Inside a crawler's electronics tube, a sheet-metal tray of circuit boards is fixed at one end only. Its free end needs a piece that leads it into the tube and then carries it there.

From the tube's axis: the bore is 104 mm; the tray's end tab has two M3 clinch nuts, 31 mm either side and 11 mm up. Along the tube there are 4 mm between the tab and the end cap's rim. Toward that cap the bore widens: it is 104 mm up to 1 mm past the tab, and 105 mm from 2 mm past it. A leak probe, 12 × 6 mm, will be stuck on the tray side with its middle 48 mm below the axis.

The air in the tube is pumped out through the far cap for a leak test, so it must pass this piece freely. The load is about 10 N, or 30 N in a jolt. The inside is dry. Two a year.

A flat disc does the whole job: its rim slides along the bore and then rests on it. I cut it by laser from 3 mm ABS sheet, which fits the 4 mm of room and won't score the aluminium tube as metal might. For two a year there is nothing to tool.

The diameter is 103.4 mm. That leaves 0.3 mm all round in the bore, so the disc slides without jamming and the tray hangs hardly off centre.

Two 3.4 mm holes match the tray's M3 nuts.

The thin gap round the rim would slow the air during the vacuum test. A 30 mm hole, centred 20 mm below the axis, opens the way. It ends 35 mm below the axis, so the probe, whose upper edge is 45 mm down, still has solid sheet behind it.

In place, only 1 mm of the rim's 3 mm thickness rests on the 104 mm bore; the rest stands over the wider end. Even if the 30 N came on a patch only 5 mm long, that would be 30 / (1 × 5) = 6 MPa, far below the 40 MPa or so at which ABS yields, so plain ABS is enough.

CAD program (CadQuery, mm):

```python
"""Guide disc, drawn flat: the tube's axis is Z, the tray side is z = 0, and +Y is up once it is fitted, so heights named Z are set along Y."""

import cadquery as cq

POD_D = 110
POD_WALL = 3
POD_HALF = 160
CAP_FLANGE = 3
CAP_SPIGOT = 23
CAP_FLOOR = 12
CAP_FACE = POD_HALF + CAP_FLANGE
TRAY_SCREW_Z = 11
TRAY_END = CAP_FACE - CAP_FLOOR
GUIDE_D, GUIDE_T, GUIDE_VENT_D, GUIDE_VENT_Z = POD_D - 2 * POD_WALL - 0.6, 3, 30, -20  # a disc on the tray's free end leads it into the tube, and carries it there
GUIDE_X = POD_HALF - CAP_SPIGOT - GUIDE_T - 1
SIGNS = (-1, 1)
CLEAR = {3: 3.4, 4: 4.5, 5: 5.5, 6: 6.6, 8: 9}
TRAY_TABS = {1: (GUIDE_X, 31), -1: (TRAY_END, 12)}  # reach and half the screws' spacing: one tab carries the guide disc, the other is screwed to the left cap
GUIDE_SCREWS = [(s * TRAY_TABS[1][1], TRAY_SCREW_Z) for s in SIGNS]

result = (
    cq.Workplane("XY")
    .circle(GUIDE_D / 2)
    .pushPoints(GUIDE_SCREWS)
    .circle(CLEAR[3] / 2)
    .pushPoints([(0, GUIDE_VENT_Z)])
    .circle(GUIDE_VENT_D / 2)
    .extrude(GUIDE_T)
)
```
